Four cables leave the end of a thin steel tube inside a robot's elbow. The tube turns up to 150° each way with the forearm, and its bare edge would cut them. This part protects them there. Datum: the tube's end face.

- Tube: 24.98 mm outside, 23 bore, stainless steel.
- The cables are up to 6.5 mm thick and lie on a 12 mm circle. During assembly, plugs 15 mm across pass through one at a time beside the other cables.
- 7 mm back along the tube, a pulley turns at up to 3,750 rpm.
- 6 mm beyond the end stands a fixed rubber grommet that holds the cables.
- No load but the rubbing of the cables. Dry, inside a closed cover.
- It must stay on without screws. It goes on once the tube is through the pulley, before the cables and the grommet.
- 300 a year.

The cables twist and rub, so the edge they meet should be smooth and slippery. Acetal does that without grease, and at 300 a year a small ring is turned from bar, with no mould.

It grips the outside of the tube, which leaves the way through almost whole: 22.6 mm against the tube's 23. The bore is 24.7 mm on a 24.98 mm tube, so it holds by its own spring, with 0.28 mm of grip. It needs that much because the elbow's motors warm it. Per degree, acetal grows by about 0.11 mm a metre and the steel by 0.017, so 40 degrees of warming take 0.09 mm of the grip and leave 0.19. A 24.9 mm bore would press on cold, but its 0.08 mm of grip would be gone after 34 degrees, and the bush could then slide until it rubs on the grommet. The bush is warmed from 20 to 90 °C before it goes on. That opens the bore by 0.19 mm, and a hand tool presses it over the last 0.09.

There are 13 mm between the pulley and the grommet. I use 6 for the grip and 5 for the mouth, which leaves 1 mm free at each end. The mouth flares with a 4.5 mm radius, as much as fits in 5 mm of height. That takes the outside to 33 mm. The bore lies a little inside the tube's, so the steel edge is covered.

The part in OpenSCAD (millimetres):

```openscad
// J4 tube bush.

$fn = 96;

B6805 = [25, 37, 7];
J4_TUBE = B6805[0];
J4_TUBE_BORE = 23;
J4_BUSH = [33, 6, 5];

d = J4_BUSH[0];
seat_h = J4_BUSH[1];
mouth = J4_BUSH[2];
tube = J4_TUBE / 2 - 0.15;
inside = J4_TUBE_BORE / 2 - 0.2;
chamfer = 0.4;
bell_r = mouth - 0.5;

// The half section (radius, z) of the bush.
module half_section() {
    polygon(concat(
        [
            [tube, 0],
            [tube, -seat_h + chamfer],
            [tube + chamfer, -seat_h],
            [d / 2 - chamfer, -seat_h],
            [d / 2, -seat_h + chamfer],
            [d / 2, mouth - chamfer],
            [d / 2 - chamfer, mouth]
        ],
        // bell mouth
        [for (a = [90 : 360 / $fn : 180])
            [inside + bell_r + bell_r * cos(a), mouth - bell_r + bell_r * sin(a)]],
        [[inside, 0]]
    ));
}

// It covers the end of the guard tube with a bell mouth. Its bore is tight enough to hold when warm; it goes on at 90 degrees.
module j4_bush() {
    rotate_extrude() half_section();
}

j4_bush();
```
